A robot watches the floor ahead with a small depth camera, which this bracket holds at 42° below the horizontal. It mounts on the flat, upright floor of a 40 mm wide channel with two M3 threads 24 mm apart, and the channel's sides, which stand 12 mm from its floor below the camera and 8 mm above it, are cut away from 2 mm below those threads to 22 mm above; from that face and the line of those threads, the middle of the camera's front must lie 18.5 mm ahead and 10 mm up. The camera measures 62 mm wide, 14 mm high and 11 mm deep, weighs 20 g, and has two M3 threads 24 mm apart at mid-height in its back. It is indoors behind a sealed window, sees only the light shaking of a rolling robot, and is needed 1,000 times a year.

At 20 g, strength hardly matters; the angle does. One bend in a thin sheet sets it, so the bracket is laser-cut from 1.5 mm 5052-H32 and folded once, by 42°.

The lower leaf lies on the channel's floor, and the upper one leans forward with the camera's back flat against it. The sheet is 38 mm wide, which leaves 1 mm to each side where its lower edge enters the channel.

Both leaves have two 3.4 mm holes, 24 mm apart. Their play lets the camera be levelled sideways before tightening, by about 1° at each leaf, but it can't correct the tilt, which the bend alone sets. The lower holes sit about 7.5 mm below the bend, so the screw heads stay clear of its radius. The upper leaf is about 20 mm long and ends level with the top of the camera's back. The edges are tumbled, and no coating is needed in this dry place.

The model, in FreeCAD:

```python
"""Camera bracket. Stands in the channel and tilts the camera down.

Drawn in its place in the robot: x points ahead and z up, from the floor under the robot's middle.
The channel's floor lies at x = 215, and the line of its threads at z = 882.
"""

import math
import FreeCAD as App
import Part
from FreeCAD import Vector

SIDES = (1, -1)
CLEAR = {3: 3.4, 4: 4.5, 5: 5.5, 6: 6.6}  # clearance holes, ISO 273 medium


def rise(run, angle):
    return run * math.tan(math.radians(angle))


WALL = 2.5
PILLAR_X = 204.5
LENS_X, LENS_Z, CAMERA_TILT = 233.5, 892, 42  # the camera stands close behind its window and sees from 13 to 65 degrees down
SPINE_X = PILLAR_X + WALL
SPINE_WEB = 8
CORE_X = SPINE_X + SPINE_WEB
CAMERA, CAMERA_SCREW_Y, CAMERA_SCREW_Z = (11, 62, 14), 12, 882
CAMERA_BRACKET_T, CAMERA_BRACKET_W = 1.5, 38


def fold(points, thickness, width, radius=0):
    """A bent sheet, centred on y = 0. points (x, z) run along one face, as sharp corners; the metal lies to their left."""
    points, radius = [Vector(x, 0, z) for x, z in points], radius or thickness
    ways = [(b - a).normalize() for a, b in zip(points, points[1:])]
    left = [Vector(-w.z, 0, w.x) for w in ways]
    other = [p + (a + b) * (thickness / (1 + a.dot(b))) for p, a, b in zip(points, [left[0], *left], [*left, left[-1]])]
    section = Part.Face(Part.makePolygon([*points, *other[::-1], points[0]]))
    sheet = section.translated(Vector(0, -width / 2, 0)).extrude(Vector(0, width, 0))
    for k in range(1, len(points) - 1):
        inner, outer = (other[k], points[k]) if left[k - 1].dot(ways[k]) > 0 else (points[k], other[k])
        for corner, r in ((inner, radius), (outer, radius + thickness)):
            edges = [e for e in sheet.Edges if e.CenterOfMass.distanceToPoint(corner) < 1e-4]
            sheet = sheet.makeFillet(r, edges)
    return sheet


LENS = App.Placement(Vector(LENS_X, 0, LENS_Z), App.Rotation(Vector(0, 1, 0), CAMERA_TILT))
CAMERA_SEAT_X, CAMERA_TOP = CORE_X + CAMERA_BRACKET_T, LENS.multVec(Vector(-CAMERA[0], 0, CAMERA[2] / 2))
CAMERA_FOLD = [(CAMERA_SEAT_X, CAMERA_SCREW_Z - 4), (CAMERA_SEAT_X, CAMERA_TOP.z - rise(CAMERA_TOP.x - CAMERA_SEAT_X, 90 - CAMERA_TILT)), (CAMERA_TOP.x, CAMERA_TOP.z)]
CAMERA_SCREWS = [LENS.multVec(Vector(-CAMERA[0] - CAMERA_BRACKET_T, s * CAMERA_SCREW_Y, 0)) for s in SIDES]

part = fold(CAMERA_FOLD, CAMERA_BRACKET_T, CAMERA_BRACKET_W)
ahead = Vector(1, 0, 0)
holes = [Part.makeCylinder(CLEAR[3] / 2, CAMERA_BRACKET_T, p, LENS.Rotation.multVec(ahead)) for p in CAMERA_SCREWS]
holes += [Part.makeCylinder(CLEAR[3] / 2, CAMERA_BRACKET_T, Vector(CORE_X, s * CAMERA_SCREW_Y, CAMERA_SCREW_Z), ahead) for s in SIDES]

result = part.cut(holes)
Part.show(result)
```
